Two arm heads of an indicator stand face each other across the elbow, and your part sits between them as the friction joint. Loose, the elbow must turn freely; clamped, it must hold 3.4 N·m, even with oil on it.

The heads' flat faces are 6.5 mm apart when clamped and 22.2 mm across. Each has a conical recess, 20.5 mm across at the face, narrowing at 20° to the axis and 3 mm deep. An M6 bolt runs through the centre and squeezes the heads together with 2.5 kN. It must not rub on your part.

The joint must let go by itself when the bolt is slackened. 4,000 stands a year, one elbow each.

Flat faces would not do: with friction of 0.12 and a radius of 9.8 mm, 2.5 kN holds only 2.9 N·m. On 20° cones the same force holds 2.9 times as much, 8.6 N·m dry. If oil halves the friction, 4.3 N·m remain, still above 3.4. At 20° the cones are also well above the friction angle, so they don't stick.

The ring must touch on the cones only. Its body is 6 mm wide, which leaves 0.25 mm to each head's face, and its cones end 0.25 mm short of the recesses' floors. Wear can use up that gap before a flat takes the load.

The body is 22.5 mm across, level with the heads, and the hole is 6.4 mm, clear of the bolt. All of it is turned from free-cutting steel 11SMnPb30 and blackened.

The part in OpenSCAD (millimetres):

```openscad
// Elbow ring.

$fn = 96;

RING_D = 22.5;
RING_W = 6.5;
// the ring bears on its cones only, with three times a flat's grip
CLUTCH_D = 20.5;
CLUTCH_L = 3;
CLUTCH_ANGLE = 20;
CLUTCH_GAP = 0.25;
BOLT_HOLE = 6.4;

eps = 0.01;

// Radius of the elbow's cones, so far inside a head.
function clutch(depth) = CLUTCH_D / 2 - depth * tan(CLUTCH_ANGLE);

shoulder = RING_W / 2 - CLUTCH_GAP;

difference() {
    rotate_extrude()
        polygon([
            [0, -shoulder - CLUTCH_L],
            [clutch(CLUTCH_L - CLUTCH_GAP), -shoulder - CLUTCH_L],
            [clutch(-CLUTCH_GAP), -shoulder],
            [RING_D / 2, -shoulder],
            [RING_D / 2, shoulder],
            [clutch(-CLUTCH_GAP), shoulder],
            [clutch(CLUTCH_L - CLUTCH_GAP), shoulder + CLUTCH_L],
            [0, shoulder + CLUTCH_L],
        ]);
    cylinder(d = BOLT_HOLE, h = 2 * (shoulder + CLUTCH_L + eps), center = true);
}
```
